On each side of a robot's deck a rod antenna, 145 mm tall with an M6 stud, needs a support that holds its foot 87 mm above the deck, level with the underside of a laptop shelf; twenty are wanted a year. Measured inward from the outer face of the shelf's side wall, the antenna stands at 46 mm and two M4 screws come up through the deck at 54 mm, 26 mm apart; that wall is 2 mm thick with flanges 22 mm deep and 2 mm thick along deck and shelf, and the support has to stand inside it. Take a sideways knock of 15 N at the antenna's tip.

The support must touch deck and shelf level, yet pass the wall's two flanges. I use one strip of 5052, 45 mm wide and 2 mm thick, formed to a C that is 87 mm high and 60 mm deep, and powder coated.

The large bends make it fit. With an inside radius of 32 mm, rolled rather than folded sharp, the strip curves over each flange's edge and clears it by 1.8 mm. With a 20 mm radius it would cut into the flange. The upright part then stands 2 mm from the wall.

The knock makes 15 x 0.23 = 3.5 N m at the foot. Across the two nut holes 34 x 2 mm remain, which gives about 153 MPa, under the sheet's yield of about 190 MPa.

The lower leg has two holes for M4 clinch nuts, so the screws go in from under the deck. The upper leg has a 6.6 mm hole for the antenna's stud.

CAD program (FreeCAD, mm):

```python
"""Shelf bow."""

import FreeCAD as App
import Part
from FreeCAD import Vector

CLEAR = {2: 2.4, 2.5: 2.9, 3: 3.4, 4: 4.5, 5: 5.5, 6: 6.6}
CLINCH = {2.5: (4.2, 6.3, 1.5), 3: (4.2, 6.3, 1.5), 4: (5.4, 7.9, 2)}  # self-clinching nuts and standoffs: hole, body, height
CHANNEL_H = 87
BOW_W = 45
BOW_T = 2
BOW_R = 32
BOW_Y = 194
BOW_TIP = 134
BOW_BOLT = (13, 144)
ANTENNA_Y = 152


def drill(shape, points, d, depth):
    return shape.cut([Part.makeCylinder(d / 2, depth, p) for p in points])


def rounded_block(width, length, height, corner, radius):
    """A box whose two edges along x on its low y side are rounded."""
    block = Part.makeBox(width, length, height, corner)
    edges = [e for e in block.Edges if e.CenterOfMass.y < corner.y + 0.01 and abs(e.CenterOfMass.x - corner.x - width / 2) < 0.01]
    return block.makeFillet(radius, edges)


BOW_LIP = BOW_Y - BOW_TIP
BOW_NUTS = [(end * BOW_BOLT[0], BOW_Y - BOW_BOLT[1]) for end in (-1, 1)]


def make_shelf_bow():
    """Stands inside a channel and carries an antenna.

    y runs inward from the bow's outer face, which lies 4 mm inward of the side wall's outer face; z runs up from the deck.
    BOW_Y, BOW_TIP, ANTENNA_Y and the second value of BOW_BOLT are distances from the robot's middle.
    """
    outer = rounded_block(BOW_W, BOW_LIP, CHANNEL_H, Vector(-BOW_W / 2, 0, 0), BOW_R + BOW_T)
    inner = rounded_block(BOW_W + 2, BOW_LIP, CHANNEL_H - 2 * BOW_T, Vector(-BOW_W / 2 - 1, BOW_T, BOW_T), BOW_R)
    bow = outer.cut(inner)
    corners = [e for e in bow.Edges if e.CenterOfMass.y > BOW_LIP - 0.01 and e.Length < BOW_T + 0.01]
    bow = bow.makeFillet(5, corners)
    bow = drill(bow, [Vector(x, y, 0) for x, y in BOW_NUTS], CLINCH[4][0], BOW_T)
    bow = drill(bow, [Vector(0, BOW_Y - ANTENNA_Y, CHANNEL_H - BOW_T)], CLEAR[6], BOW_T)
    return bow


result = make_shelf_bow()
Part.show(result)
```
